The floor of a sideboard lies on a timber base and carries 780 N of crockery, spread over two bays. It fits between cabinet ends 1790.6 mm apart, and fills the 473.8 mm from the front frame to the back panel. Under it, front and rear rails leave 419 mm between them, and 25 mm cross rails lie at the centre line and at ±882.8 mm; all are 50 mm high. Three uprights stand on it, at the centre line and at ±873.5 mm. The shut doors press 10 mm round bumpers on its front edge, centred 9 mm above its underside, and the back panel is fixed to its rear edge. The shop builds 300 cabinets a year, with one floor in each.

Painted MDF, 18 mm thick, is enough because the base supports it closely. With 390 N on one bay, the board bends about 0.3 mm across the 419 mm between the rails, or near 1 mm after years. The edge also gives each bumper 4 mm of board above and below.

Nine 8 mm dowel holes in the upper face locate the uprights. They are 13.5 mm deep and leave 4.5 mm. The middle hole of each three stands 32 mm off centre, so an upright can't go in back to front. Two dowels in each end hold the cabinet ends.

Fourteen pilots in the underside take 4 by 65 mm screws through the 50 mm rails. The screws enter 15 mm and stop 3 mm below the painted surface. Six more pilots in the rear edge take the back's screws.

The model, in CadQuery:

```python
"""Bottom."""

import cadquery as cq

WIDTH, DEPTH = 1829, 508
FRAME = 50
VENEER = 0.6
BOARD = 18
BACK_T = 6
BACK_SET = 10
LIP = 8
RAIL_H = 50
RAIL_T = 44
CROSS_T = 25
BUMPER = (10, 5)  # its height leaves room for a middle door's heel in front of the divider
DOWEL_D, DOWEL_L, DOWEL_FACE = 8, 35, 13  # where a dowel enters a board's face, it goes 13 deep
DOWEL_ROW = 192
END_DOWEL_ROW = 128
UPRIGHT_KEY = 32
BACK_SCREW = (3.5, 25)
BASE_SCREW = (4, 65)
PILOT = {3.5: 2.5, 4: 2.8}
BASE_SCREW_XS, BASE_SCREW_Y, BACK_SCREW_XS = (-660, -220, 220, 660), 70, range(-800, 801, 320)
PANEL = BOARD + 2 * VENEER
CORE_D = DEPTH - VENEER
FRAME_T = PANEL + BUMPER[1]
REAR = DEPTH - BACK_SET
OPEN_W = WIDTH - 2 * FRAME
INNER_W, INNER_D = WIDTH - 2 * PANEL, REAR - FRAME_T
INNER_Y = FRAME_T + INNER_D / 2
BACKER_Y = DEPTH - (CORE_D - LIP) / 2
LINER_X, CROSS_X = (OPEN_W + BOARD) / 2, (INNER_W - CROSS_T) / 2
SIDES = LEFT, RIGHT = -1, 1

LONG_SCREW_Y = VENEER + (RAIL_T + FRAME_T) / 2
UPRIGHTS = (-LINER_X, 0, LINER_X)
FLOOR_DOWELS = [(x, y) for x in UPRIGHTS for y in (-DOWEL_ROW, UPRIGHT_KEY, DOWEL_ROW)]
END_DOWELS = [(BACKER_Y - INNER_Y + e * END_DOWEL_ROW, 0) for e in SIDES]
BASE_SCREWS = [
    # the base's rear half is its front half turned about
    *((x, y - INNER_Y) for y in (LONG_SCREW_Y, DEPTH - LONG_SCREW_Y) for x in BASE_SCREW_XS),
    *((x, DEPTH / 2 + e * BASE_SCREW_Y - INNER_Y) for x in (-CROSS_X, 0, CROSS_X) for e in SIDES),
]
BACK_SCREWS = [(x, 0) for x in BACK_SCREW_XS]


def holes(body, plane, origin, places, d, depth):
    """Holes at the places on the plane, cut to the depth along its normal."""
    return (
        body.copyWorkplane(cq.Workplane(plane, origin=origin))
        .pushPoints(places)
        .circle(d / 2)
        .cutBlind(depth)
    )


bottom = cq.Workplane("XY").box(INNER_W, INNER_D, BOARD)

bottom = holes(bottom, "XY", (0, 0, BOARD / 2), FLOOR_DOWELS, DOWEL_D, -(DOWEL_FACE + 0.5))
for s in SIDES:
    bottom = holes(bottom, "YZ", (s * INNER_W / 2, 0, 0), END_DOWELS, DOWEL_D, -s * (DOWEL_L - DOWEL_FACE + 0.5))

bottom = holes(bottom, "XY", (0, 0, -BOARD / 2), BASE_SCREWS, PILOT[BASE_SCREW[0]], BASE_SCREW[1] - RAIL_H)
bottom = holes(bottom, "XZ", (0, INNER_D / 2, 0), BACK_SCREWS, PILOT[BACK_SCREW[0]], BACK_SCREW[1] - BACK_T)

result = bottom
```
